A radio-steered cockroach is turned by weak pulses in its antennae, and this electrode brings them in. Each antenna is cut short and ends in a straight stub 4.5 mm long and 0.9 mm thick. Measured from the cut end, the electrode lies on the stub's axis to a depth of 4 mm, and only its deepest 2 mm may touch tissue electrically. Outside, it must turn about 30° from the axis within 2 mm and run on through a bed of epoxy, which takes any pull. Pulses are 3 V and at most 3 mA, with no direct current, in wet tissue, for weeks. We need 40 a year.

The electrode has to slide into a soft stub without buckling, and then survive there wet. Hard-drawn stainless 316 wire does both. Its core is 0.127 mm and it measures 0.2 mm over a PFA coat, under a quarter of the stub's 0.9 mm. Stripping the last 2 mm confines the current to the deep end.

The straight is 4.7 mm: 4 mm inside, and 0.7 mm outside so that the bend does not press on the cut edge. One bend of 30° at 1 mm radius follows, then 0.4 mm straight, from which the same wire runs on. The bend ends about 1.2 mm from the cut, inside the 2 mm allowed. Once the epoxy sets, the bend also keeps the wire from turning or drawing out along the axis.

With a single bend it can be formed over a pin, and one shape serves both antennae.

CAD program (CadQuery, mm):

```python
"""Antenna electrode. The origin is its deep tip, 4 mm inside the stub's cut end, and z points out of the stub."""

from math import cos, radians, sin
import cadquery as cq

ELECTRODE_D = 0.2  # stock electrode wire: a hard-drawn core of 0.127 in PFA, drawn solid at its outer size
IMPLANT_DEPTH = 4.0
ANTENNA_ELECTRODE = (IMPLANT_DEPTH + 0.7, 30, 1.0, 0.4)  # feed, angle, radius, last


def wire_path(feed, angle, radius, last):
    """A bent wire's centre line from the origin along z."""
    half, end = (
        (radius * (1 - cos(radians(a))), feed + radius * sin(radians(a)))
        for a in (angle / 2, angle)
    )
    return (
        cq.Workplane("XZ")
        .lineTo(0, feed)
        .threePointArc(half, end)
        .polarLine(last, 90 - angle)
    )


wire = cq.Workplane("XY").circle(ELECTRODE_D / 2).sweep(wire_path(*ANTENNA_ELECTRODE))

result = wire
```
